Thin flexures guide the load carrier of an analytical balance, and a knock or a pull at the pan could bend them. A fixed guard has to catch the carrier first. Positions are from the pan's axis and the top of the chassis pads.

- Carrier: its head is 14 mm wide over two flats, from 10 mm in front of the axis to 16 mm behind. A notch across the front runs from 0.2 mm below pad level to 2.2 mm above it, and is 2 mm deep.
- Gap: 0.2 mm upward, downward, forward and to both sides, set at assembly.
- Pads: from 21.6 to 46.7 mm on either side, with M3 threads at x = ±33, 7.5 mm in front of the axis.
- Load: 20 N up, 10.3 N down. A 20 N knock at the pan, 88 mm above the lower guide, arrives here as 20 x 88 / 42.5 = 41 N sideways.
- A lever moves 1.5 mm below pad level.
- 3,000 a year.

One flat plate can stop the carrier in every direction asked for, if it reaches into the notch and along both flats. I laser-cut it from 2 mm stainless steel, 76 x 20 mm. In a notch 2.4 mm high that thickness leaves 0.2 mm above and below.

A slot 14.4 mm wide, open at the rear, gives 0.2 mm beside each flat. Its end stands 0.2 mm in front of the notch's floor.

Up and down loads bend the bridge in front of the slot, which is 9.8 mm wide. Pushed down, it rests on the pads, 43 mm apart; pulled up, it is held only by its screws, 66 mm apart. At 20 N upward that gives (20 x 66 / 4) / (9.8 x 2² / 6) = 51 MPa and a sag of about 0.09 mm. Aluminium would sag nearly three times as far. Sideways loads act along the plate, where it is far stiffer.

The screw holes are 3.8 mm for M3, so the guard can be shifted against shims until the gaps are even, then tightened.

The part in CadQuery (millimetres):

```python
"""Guard. It reaches into the carrier's notch and along its flats, 0.2 clear, and catches a push, a pull or a side blow on the pan.
It is set on shims, which also hold the carrier while the flexures are clamped.
The pan's axis is at x = 0, y = 22, the front is toward -Y, and z = 0 is the top of the chassis pads."""

import cadquery as cq

def pairs(*points):
    return [(side * x, *rest) for x, *rest in points for side in (-1, 1)]


PIVOT_Y = 10
CARRIER_Y = (12, 38)
FLATS_W = 14
GUARD = (76, 20, 2)
GUARD_Y = 14
GUARD_GAP = 0.2
NOTCH_DEPTH = 2
GUARD_SCREWS = pairs((33, PIVOT_Y + 4.5))

notch = (
    cq.Workplane("XY", origin=(0, CARRIER_Y[0] + NOTCH_DEPTH - GUARD_GAP, 0))
    .box(FLATS_W + 2 * GUARD_GAP, GUARD[1], GUARD[2], centered=(True, False, False))
)

guard = (
    cq.Workplane("XY", origin=(0, GUARD_Y, 0))
    .box(*GUARD, centered=(True, True, False))
    .edges("|Z")
    .fillet(2)
    .cut(notch)
    .faces(">Z")
    .workplane(origin=(0, 0, 0))
    .pushPoints(GUARD_SCREWS)
    .hole(2 * 1.9)
)

result = guard
```
